Steering an aircraft in yaw takes a movable surface behind its fin, in a gap 320 mm high between the fin's root and tip. It is fixed to a 5 mm rod on the hinge line, which turns it 25° each way, and its rear edge must lie in line with the fixed trailing edge, 48 mm behind that line. The fin's skins end 4 mm ahead of the hinge line, and there the surface has to continue their taper, from 11 mm thick at the hinge. At 40 m/s the air pushes on it with about 15 N.

Since the gap has parallel ends and the chord doesn't change, a constant section serves, and I saw it from an extruded ABS profile. The length is 318.8 mm, which leaves 0.6 mm free at each end.

The nose is round about the hinge line, with a radius of 5.47 mm, so the gap to the fin stays the same at every angle. Behind it two flat flanks taper to an edge 1.2 mm thick. The wedge is hollow, with walls of 0.9 mm, because mass behind the hinge invites flutter; only the last 10 mm and the nose round the rod are solid.

The bore is 5.1 mm for the 5 mm rod. The rod goes in dry, and adhesive is then injected through two 2 mm holes at a quarter and three quarters of the length. That keeps it away from the bearings at the ends.

The model, in CadQuery:

```python
"""Rudder. The hinge line is the y axis, upward from the rudder's lower end; x runs aft."""

import cadquery as cq

ROD_SEAT = 5.1
FLAP = 48
FLAP_R = 5.5
WEDGE = 0.102
FIN_L = 320
GLUE_HOLE = 2
FLAP_GAP = 0.6


def wedge(x, inset=0.0):
    return x, FLAP_R - WEDGE * x - inset


def both_flanks(points):
    return [*points, *((x, -z) for x, z in points[::-1])]


def flap_profile(length):
    section = cq.Workplane("XZ")
    nose = section.circle(FLAP_R - 0.03).extrude(-length)
    blade = section.polyline(both_flanks([wedge(FLAP), wedge(0.6)])).close().extrude(-length)
    pocket = (
        section.polyline(both_flanks([wedge(FLAP - 10, 0.9), wedge(3.6, 0.9)]))
        .close()
        .extrude(-length)
    )
    rod = section.circle(ROD_SEAT / 2).extrude(-length)
    return nose.union(blade).cut(pocket).cut(rod)


def glue_holes(length):
    return [(0, share * length) for share in (0.25, 0.75)]


RUDDER_L = FIN_L - 2 * FLAP_GAP
length = RUDDER_L

holes = (
    cq.Workplane("XY", origin=(0, 0, -FLAP_R))
    .pushPoints(glue_holes(length))
    .circle(GLUE_HOLE / 2)
    .extrude(FLAP_R)
)

result = flap_profile(length).cut(holes)
```
